456,000 a year: that is 228 sheets in each 114 mm stator pack, for 2,000 servo motors. All sizes are from the shaft axis.

The rotor is 82.8 across, has eight poles and gives 2.15 mWb a pole, at 300 Hz at rated speed. The pack is shrunk into a 135 aluminium bore. The winding has 36 coils in two layers, laid by hand, so each of 36 slots holds 28 wires of 1.12 mm, a 0.3 liner, a 0.3 separator between the layers and a wedge 3.6 x 0.5 under the mouth.

At the bottom of the pack, two 4 mm screw dogs reach 3.2 deep into its outside and stop it from turning under 85 N m. At the top, a flattened sleeve 4 x 2.1 with two leads must pass along the outside. The sheets have to line up when stacked.

At 300 Hz the sheets must be thin: 228 in 114 mm makes them 0.5 mm, in M400-50A. At 456,000 a year a progressive die pays.

The bore is 84, which leaves a 0.6 mm air gap. The teeth are parallel, 3.8 wide. With a peak of 0.90 T in the gap they carry about 1.7 T (0.90 x 7.33 / 3.8), close to what this steel takes, so the rest of the pitch goes to copper. The slot mouth is 2.2 wide, so wires drop in one at a time.

The ring behind the slots is 10 mm deep and carries only about 0.9 T. That leaves room for four outside grooves, 4.2 wide and 5 deep. Each lies behind a tooth, where the flux has iron further in to pass through. They line up the stack; the top one takes the leads and the bottom one the dogs. The outside is 135.09 for the shrink fit.

The model, in FreeCAD:

```python
"""Stator lamination."""

import math
import FreeCAD as App
import Part
from FreeCAD import Vector

STATOR_D, STATOR_BORE = 135, 84
SHRINK_FIT = 0.09
LAMINATION = 0.5
SLOTS = 36
SLOT_PITCH = 360 / SLOTS
SLOT_MOUTH = 2.2
SLOT_TOP = 43.2
SLOT_CENTRE = 54.6  # of its round bottom
TOOTH = 3.8
SLOT_R = SLOT_CENTRE * math.sin(math.radians(SLOT_PITCH / 2)) - TOOTH / 2
LEAD_GROOVE_W, LEAD_GROOVE_FLOOR = 4.2, 62.5


def polar(radius, angle):
    return radius * math.cos(math.radians(angle)), radius * math.sin(math.radians(angle))


def slot_side(radius):
    """Half the width of a stator slot, which lies along x between parallel teeth."""
    half = math.radians(SLOT_PITCH / 2)
    return radius * math.tan(half) - TOOTH / 2 / math.cos(half)


def slot_outline(top):
    """A slot from that radius to its round bottom."""
    x, y = polar(SLOT_R, 90 + SLOT_PITCH / 2)
    start, end = Vector(SLOT_CENTRE + x, y, 0), Vector(SLOT_CENTRE + x, -y, 0)
    sides = Part.makePolygon([start, Vector(top, slot_side(top), 0), Vector(top, -slot_side(top), 0), end])
    bottom = Part.Arc(end, Vector(SLOT_CENTRE + SLOT_R, 0, 0), start).toShape()
    return Part.Face(Part.Wire(sides.Edges + [bottom]))


SLOT_ANGLES = [SLOT_PITCH * (k + 0.5) for k in range(SLOTS)]


def make_stator_lamination():
    origin, axis = Vector(0, 0, 0), Vector(0, 0, 1)
    # the bore's seam is turned into a slot mouth, so that it splits no tooth
    bore = Part.makeCylinder(STATOR_BORE / 2, LAMINATION).rotated(origin, axis, SLOT_ANGLES[0])
    ring = Part.makeCylinder((STATOR_D + SHRINK_FIT) / 2, LAMINATION).cut(bore)

    slot = slot_outline(SLOT_TOP).extrude(Vector(0, 0, LAMINATION))
    mouth = Part.makeBox(4, SLOT_MOUTH, LAMINATION, Vector(STATOR_BORE / 2 - 2, -SLOT_MOUTH / 2, 0))
    cuts = [shape.rotated(origin, axis, angle) for angle in SLOT_ANGLES for shape in (slot, mouth)]

    # grooves behind four teeth line up the stack; the upper one takes the brake's leads, the lower one the set screws' dogs
    groove = Part.makeBox(10, LEAD_GROOVE_W, LAMINATION, Vector(LEAD_GROOVE_FLOOR, -LEAD_GROOVE_W / 2, 0))
    groove = groove.makeFillet(1, [e for e in groove.Edges if e.BoundBox.ZLength > LAMINATION / 2])
    cuts += [groove.rotated(origin, axis, angle) for angle in (0, 90, 180, 270)]

    return ring.cut(cuts)


result = make_stator_lamination()
Part.show(result)
```
